Visitors can bend a model submersible's arm by hand, and it stays put by friction in its joints. This part links elbow and wrist.

Datum: the elbow's pivot axis.

- Elbow: an M4 pivot through a fork with a 7 mm gap, which also holds a 0.5 mm washer on each side. The gap's floor is 27 mm from the pivot. A 6 mm steel pin crosses the fork 14 mm from the pivot; seen from there, it stands 39 degrees off the folded link's centre line, toward the upper arm. The link swings 150 degrees from folded, and the pin must stop it at both ends.
- Folded, the link lies along the upper arm, whose 14 mm thick fork reaches 26 mm from the pivot beside it.
- Wrist: an M3 pivot, parallel to the elbow's and 108 mm away. It carries a 6 mm tongue with a 0.5 mm washer on each side. The tongue's piece has a shoulder 7.2 mm from the pivot, which must clear the link's end.
- Load: 30 N in any direction, 82 mm beyond the wrist.
- Bright metal look, indoors. Six a year.

At 30 N the elbow sees 5.7 N m, which a slim link should carry in metal. It is milled from 6061-T6, tumbled and polished.

The body is 14 mm square. Its last 30 mm toward the elbow thins to a 6 mm tongue, which fits the fork with its washers and starts 4 mm past the upper arm's fork when folded. That fork's edge slopes, so the gap to it is 2.4 mm. The wrist end is a fork with a 7 mm slot and round tips of 7 mm radius, which turn inside the 7.2 mm shoulder.

The elbow eye has two horns. A curved track between them lets the pin travel 150 degrees, and its round ends are only 0.2 mm larger in radius than the pin, so the stop bears on a strip about 0.5 mm wide and not on a line. There the load is 5.7 N m / 14 mm = 407 N on 6 mm of thickness, or 68 N/mm. By Hertz's formula for steel on aluminium that presses with 160 MPa at most, below the yield of 276 MPa.

Pulled sideways, the tongue's neck sees about 70 MPa at the track's end, roughly a quarter of yield; the wrist fork's 3.5 mm cheeks are to be tested.

CAD program (CadQuery, mm):

```python
"""Forearm."""

import math
import cadquery as cq

UPPER_W, KNEE, ELBOW = 22, 180, (29, 216)
LINK, TONGUE, WASHER_T = 14, 6, 0.5
FORK = TONGUE + 2 * WASHER_T
ELBOW_TONGUE = 30
WRIST_FORK = 14
FOREARM_L = 108
STOP_D = 6
STOP_R = 14
STOP_PLAY = 0.2
ELBOW_RANGE = 150
ELBOW_HEADING = math.degrees(math.atan2(ELBOW[1] - KNEE, ELBOW[0]))
ELBOW_STOP = ELBOW_HEADING + 180


def turned(angle, x, y=0):
    """The point (x, y) turned about the elbow axis."""
    c, s = math.cos(math.radians(angle)), math.sin(math.radians(angle))
    return (x * c - y * s, x * s + y * c)


def stop_track(radius, first, last, play):
    """The room of a stop pin between two angles; it has play at its sides and none at its round ends."""
    short = math.degrees(play / radius)
    start, end, middle = first + short, last - short, (first + last) / 2
    w = STOP_D / 2 + play
    return (
        cq.Workplane("XY", origin=(0, 0, -LINK))
        .moveTo(*turned(start, radius + w))
        .threePointArc(turned(middle, radius + w), turned(end, radius + w))
        .threePointArc(turned(end, radius, w), turned(end, radius - w))
        .threePointArc(turned(middle, radius - w), turned(start, radius - w))
        .threePointArc(turned(start, radius, -w), turned(start, radius + w))
        .close()
        .extrude(2 * LINK)
    )


def notched_eye(neck_r, first, last):
    """A round eye on its neck; the stop pin runs between two horns, from the first angle to the last."""
    r, tip = UPPER_W / 2, STOP_R + 4.5
    middle = (first + last) / 2
    root = math.sqrt(r**2 - 1)  # where the side of a horn leaves the eye
    c, s = math.cos(math.radians(last)), math.sin(math.radians(last))

    # the neck runs into the second horn at both sides
    right = turned(last, (neck_r + r * s) / c, r)
    left = turned(last, tip, (tip * c + neck_r) / s)
    corner = turned(first, tip, -r)

    nearest = cq.selectors.NearestToPointSelector
    return (
        cq.Workplane("XY", origin=(0, 0, -LINK / 2))
        .moveTo(-neck_r, -FOREARM_L)
        .threePointArc((0, -FOREARM_L - neck_r), (neck_r, -FOREARM_L))
        .lineTo(*right)
        .lineTo(*turned(last, 0, r))
        .threePointArc(turned(middle + 180, r), turned(first, 0, -r))
        .lineTo(*corner)
        .lineTo(*turned(first, tip, -2))
        .lineTo(*turned(first, STOP_R, 1))
        .lineTo(*turned(first, root, 1))
        .threePointArc(turned(middle, r), turned(last, root, -1))
        .lineTo(*turned(last, STOP_R, -1))
        .lineTo(*turned(last, tip, 2))
        .lineTo(*left)
        .close()
        .extrude(LINK)
        .edges(nearest((*corner, 0)))
        .fillet(4)
        .edges(nearest((*left, 0)) + nearest((*right, 0)))
        .fillet(2.2)
        .cut(stop_track(STOP_R, first, last, STOP_PLAY))
    )


part = notched_eye(LINK / 2, ELBOW_STOP - ELBOW_RANGE, ELBOW_STOP)

# wrist fork
part = part.cut(
    cq.Workplane("XY")
    .box(36, 50, FORK)
    .translate((0, WRIST_FORK - FOREARM_L - 25, 0))
)

# elbow tongue
for z in (TONGUE / 2 + LINK / 2, -TONGUE / 2 - LINK / 2):
    part = part.cut(cq.Workplane("XY").box(36, 50, LINK).translate((0, 25 - ELBOW_TONGUE, z)))

# pivot bores
for y, d in ((0, 4), (-FOREARM_L, 3)):
    part = part.cut(
        cq.Workplane("XY", origin=(0, y, -LINK)).circle((d + 0.1) / 2).extrude(2 * LINK)
    )

result = part
```
